The rear of a pool robot rests on one free roller, and this is its tread. The roller's axis must run 41 mm above the floor. The hub is 70 mm long and tapers from 68 to 66.4 mm across, with a 71.2 mm shoulder at its wide end. The arch round the roller leaves a radius of 47 mm. Under water the load is only a few newtons, but when the robot is set down on stone it can be 69 N. The robot steers with its front wheels, so in each turn the tail is dragged sideways. Sand, sun and chlorinated water are normal. Plan for 20,000 a year.

Being dragged sideways is what shapes this tread. A straight cylinder would scrub over its full width, so I make it a barrel, moulded 80.6 mm across in the middle and 76.2 mm at the ends. On a flat floor it bears near the middle.

TPE is soft enough for tiles and can be injection moulded. The mould parts at the crown, where the barrel is widest.

Twenty-six ribs run across the tread, 2.4 mm high, with gaps about twice as wide as the ribs at the tread's face (6.5 against 3.3 mm) and 4.9 mm wide at the roots, so that sand has somewhere to go. Under them about 5 mm of solid rubber in the middle cushions a hard landing.

The bore follows the hub's taper but is 2.2% smaller. The tyre is pushed on from the thin end until it meets the shoulder, and its stretch holds it.

That stretch also makes the tread grow, by about 0.7 mm a side. Moulded 82 mm across, it would carry the axis about 41.7 mm above the floor, not 41. So I mould the crown to a radius of 40.3 mm, and on the hub the barrel grows to 82 mm across in the middle and 77.6 mm at the ends.

The model, in CadQuery:

```python
"""Tail tyre, as moulded. Z is the roller's axis, with the origin at the tyre's middle and the bore's wide end at -Z."""

import cadquery as cq

TAIL_R = 40.3  # the crown as moulded: the stretch on the hub adds 0.7
STRETCH = 0.978
TAIL_X, TAIL_RIBS, TAIL_HUB_R = 36, 26, (34, 33.2)

(r0, r1), w = TAIL_HUB_R, TAIL_X - 1


def barrel(r):
    return (
        cq.Workplane("XZ")
        .moveTo(r - 2.2, -w)
        .threePointArc((r, 0), (r - 2.2, w))
        .lineTo(r1 * STRETCH, w)
        .lineTo(r0 * STRETCH, -w)
        .close()
        .revolve(360, (0, 0), (0, 1))
    )


rib_outlines = (
    cq.Sketch()
    .parray(TAIL_R - 2.5, 0, 360, TAIL_RIBS)
    .trapezoid(5.6, 6, 78, angle=-90)
)
ribs = (
    cq.Workplane("XY")
    .placeSketch(rib_outlines)
    .extrude(w, both=True)
    .intersect(barrel(TAIL_R))
)
tyre = barrel(TAIL_R - 2.4).union(ribs)

result = tyre
```
